- Holds the two cross tubes of a pool cleaner's handle in the end arm, so that they cannot be drawn out of their sockets.
- Datum: the arm's flat face, midway between the tubes.
- Tubes: 50 mm outside, axes 66 mm either side of the middle. Each ends at the datum in a plug 52.4 mm across, which lies inside the arm.
- Arm face: 190 × 58 mm with round ends; two bosses for 3.9 mm screws, 20 mm either side of the middle. Between the sockets the arm is hollow and open toward this part.
- Worst pull along the tubes: 400 N, when the machine hangs from one arm.
- The handle stands on pivots at the foot of its arms, but this part can be fitted either way up. Air must leave the arm's hollow under water.
- Wet, chlorinated, outdoors; 4,000 needed a year.

Each plug is 2.4 mm larger than its tube, and that step is what the yoke can pull on. Two holes, 50.3 mm at the arm's face, slide over the tubes but stop the plugs. The two steps offer about 170 mm² each, so 400 N presses with 1.2 MPa. Each screw takes 200 N.

Glass-filled nylon keeps the span between the screws and the tubes stiff. The yoke is 12 mm deep, but it is a shell open toward the arm: a 3 mm skin, a rim of about 2 mm, and a collar round each tube over the full depth. That avoids thick sections that would sink in moulding. Its outline, 194 × 62 mm, covers the arm's face all round.

The screw heads sit in deep recesses, on 3 mm of material next to the arm, so short screws do and nothing stands proud. Two 6 mm vents, 24 mm above and below the middle, let the air out; one is on top whichever way round the yoke is fitted.

CAD program (CadQuery, mm):

```python
"""Tube yoke."""

import math
import cadquery as cq

WALL = 3
DRAFT = 0.6
THIN_FILLET = 1.2
RIB_FILLET = 0.6
CLEAR = 4.4
VENT_D = 6
TUBE_D = 50
HANDLE_TUBE_Y = 66
YOKE_W, YOKE_R, YOKE_SCREW_Y = 12, 31, 20
YOKE_VENT_R = 24


def slot(length, width, inset, z):
    """A slot's outline at height z, with its edge moved inward by inset."""
    x, y, r = length / 2 - inset, width / 2 - inset, width / 2 - 0.01 - inset
    k = r * (1 - math.sqrt(0.5))
    return (
        cq.Workplane("XY", origin=(0, 0, z))
        .moveTo(-x, -y + r)
        .threePointArc((-x + k, -y + k), (-x + r, -y))
        .lineTo(x - r, -y)
        .threePointArc((x - k, -y + k), (x, -y + r))
        .lineTo(x, y - r)
        .threePointArc((x - k, y - k), (x - r, y))
        .lineTo(-x + r, y)
        .threePointArc((-x + k, y - k), (-x, y - r))
        .close()
        .val()
    )


def drafted_slot(length, width, height, taper, inset=0.0):
    """A slot that stands on z = 0 and narrows upward by taper."""
    top_inset = inset + height * math.tan(math.radians(taper))
    wires = [slot(length, width, inset, 0), slot(length, width, top_inset, height)]
    return cq.Workplane(obj=cq.Solid.makeLoft(wires, True))


def pair(u, v):
    return [(-u, v), (u, v)]


def cones(diameter, start, end, taper, at):
    """Round pads from start to end along z, narrowing by taper; at repeats them."""
    height = abs(end - start)
    cone = cq.Solid.makeCone(
        diameter / 2,
        diameter / 2 - height * math.tan(math.radians(taper)),
        height,
        cq.Vector(0, 0, start),
        cq.Vector(0, 0, math.copysign(1, end - start)),
    )
    return cq.Workplane("XY").pushPoints(at).eachpoint(lambda loc: cone.moved(loc))


def root_edges(diameter):
    """Picks the circles where round pads stand on the underside of the top wall."""
    return lambda e: (
        e.geomType() == "CIRCLE"
        and abs(e.Center().z - (YOKE_W - WALL)) < 0.01
        and abs(e.radius() - diameter / 2) < 0.01
    )


YOKE_VENTS = [(0, -YOKE_VENT_R), (0, YOKE_VENT_R)]  # one is on top, whichever way round the yoke is fitted


def make_tube_yoke():
    """Collar round both tubes, which draws their plugs into the arm's sockets; z = 0 lies on the arm."""
    length, width = 2 * (HANDLE_TUBE_Y + YOKE_R), 2 * YOKE_R
    tubes, screws = pair(HANDLE_TUBE_Y, 0), pair(YOKE_SCREW_Y, 0)
    cavity = drafted_slot(length, width, YOKE_W - WALL, 1, inset=2.2).faces(">Z").edges().fillet(RIB_FILLET)
    yoke = drafted_slot(length, width, YOKE_W, 1).faces(">Z").edges().fillet(2).cut(cavity)

    yoke = yoke.union(cones(TUBE_D + 4.6, YOKE_W - WALL, 0, DRAFT, tubes))
    yoke = yoke.edges().filter(root_edges(TUBE_D + 4.6)).fillet(RIB_FILLET)
    yoke = yoke.cut(cones(TUBE_D + 0.55, YOKE_W, 0, DRAFT, tubes))

    yoke = yoke.union(cones(13, YOKE_W - WALL, 0, 1, screws))
    yoke = yoke.edges().filter(root_edges(13)).fillet(THIN_FILLET)
    yoke = yoke.cut(cones(8.4, YOKE_W, WALL, 1, screws))
    yoke = yoke.cut(cq.Workplane("XY").pushPoints(screws).circle(CLEAR / 2).extrude(WALL))

    return yoke.cut(cones(VENT_D, YOKE_W - WALL, YOKE_W, DRAFT, YOKE_VENTS))


result = make_tube_yoke()
```
